This is the stiff heart of the point that touches a user's fingertip, 20 a year, indoors. From the platform's face as datum, a bought rubber dome reaches 5.7 mm up; its cavity is 4.0 mm across, ends 4.9 mm up and has a 1.5 mm radius round its inner end. An M2 × 8 screw rises through a 1.6 mm nut and 4.0 mm of platform to hold the part, which must stay tight while the dome's tip is pushed with 5 N at up to 45° in alternating directions.

Only 8 − 1.6 − 4.0 = 2.4 mm of screw is left for this part. Six turns of M2 in plastic would soon work loose under a reversing load, so I choose metal: 303 stainless, turned from bar.

The outside follows the dome's cavity, 4.0 mm across and 4.9 mm high with a 1.5 mm rounded nose, so the rubber is backed everywhere and can be glued on. The flat foot does the steadying. A slanted push puts 3.5 N sideways at 5.7 mm, or 20 N mm, and over a 2 mm foot radius a screw tension of 10 N already holds that.

The thread is 3.0 mm deep, so the screw never bottoms before it clamps, and the drill goes to 3.6 mm to give the tap room. Foot, hole and thread are cut in one chucking; the nose is rounded after parting off.

The model, in OpenSCAD:

```openscad
// Tactor core.

$fn = 96;

M2 = 2.0;
M2_CORE = 1.6;
// the tactor's core
POST_D = 4.0;
POST_H = 4.9;
POST_NOSE = 1.5;
POST_THREAD = 3.0;
POST_DRILL = 3.6;

eps = 0.01;

// half section of the post, with its rounded nose
module post_profile() {
    polygon(concat(
        [[0, 0], [POST_D / 2, 0]],
        [for (i = [0 : $fn / 4])
            let (a = i * 360 / $fn)
            [POST_D / 2 - POST_NOSE + POST_NOSE * cos(a),
             POST_H - POST_NOSE + POST_NOSE * sin(a)]],
        [[0, POST_H]]
    ));
}

module core() {
    difference() {
        rotate_extrude() post_profile();
        translate([0, 0, -eps]) cylinder(d = M2, h = POST_THREAD + eps);
        translate([0, 0, -eps]) cylinder(d = M2_CORE, h = POST_DRILL + eps);
    }
}

core();
```
